A pool cleaner slides on two runners over plaster, tile and vinyl liner. Design the runner; we need 80,000 a year.

It fills the 10 mm between the floor and a flat plastic sole. The sole is 2.5 mm thick and has four 4 mm holes in a line, at 20 and 35 mm to either side of the runner's middle. Above each hole is a closed round pocket, 6.2 mm wide and 2.5 mm deep. There is room for 95 mm of length and 26 mm of width.

Suction presses the cleaner down with up to 35 N, shared by both runners. Water has to cross under the runner from its outer side. It wears on rough plaster, must not mark a liner, and the owner should be able to pull it off and press on a new one by hand. It lives in chlorinated water.

Wear, a soft touch and snapping in by hand all point to polyurethane, moulded in one piece with its studs. It must be a polyether grade, since pool water slowly breaks down the polyester ones. The tread lies in the cavity, and the stud heads are soft enough to strip out of the core.

The runner is 88 x 20 mm at the sole, and its sides draw in by 8 degrees toward the floor. Six cross channels, about 6 mm wide and 6.5 mm deep, let the water through and leave seven treads. The treads offer roughly 740 mm², so 18 N presses with only 0.02 MPa. Above the channels 3.5 mm of material keeps the runner in one piece.

Each tread is cored from above by a slot 2.2 mm wide and 5 mm deep, which keeps the section even and limits sink marks.

The stud necks fill the 4 mm holes. Their heads are 5.2 mm across, so they catch by 0.6 mm all round, and they taper to 2.8 mm at the tip to find the hole.

CAD program (CadQuery, mm):

```python
"""Foot pad."""

import cadquery as cq

WALL = 2.5
DRAFT = 1
PAD_Z = 10
FOOT_Z = 12.5
PAD = (88, 20)
CHANNEL = (6, 6.5)
CHANNEL_PITCH = 13
CHANNELS = 6
STUD_Y = (-35, -20, 20, 35)
STUD_D = 4
STUD_HEAD = 5.2

pad = cq.Workplane("YX", origin=(0, 0, PAD_Z)).slot2D(*PAD, angle=90).extrude(PAD_Z, taper=8)

channels = (
    cq.Workplane("XY")
    .rarray(CHANNEL_PITCH, 1, CHANNELS, 1)
    .rect(CHANNEL[0] + 0.4, 2 * PAD[1])
    .extrude(CHANNEL[1], taper=2 * DRAFT)
)

# the treads are cored out from above
treads = (
    cq.Workplane("YX", origin=(0, 0, PAD_Z))
    .rarray(1, CHANNEL_PITCH, 1, CHANNELS + 1)
    .slot2D(PAD[1] / 2, 2.2)
    .extrude(PAD_Z / 2, taper=2 * DRAFT)
)

stud = (
    cq.Workplane("XZ")
    .polyline([
        (0, PAD_Z),
        (STUD_D / 2, PAD_Z),
        (STUD_D / 2, FOOT_Z),
        (STUD_HEAD / 2, FOOT_Z),
        (STUD_HEAD / 2, FOOT_Z + 0.6),
        (STUD_D / 2 - 0.6, FOOT_Z + WALL),
        (0, FOOT_Z + WALL),
    ])
    .close()
    .revolve(360, (0, 0, 0), (0, 1, 0))
)

pad = pad.cut(channels).cut(treads)
for along in STUD_Y:
    pad = pad.union(stud.translate((along, 0, 0)))

result = pad
```
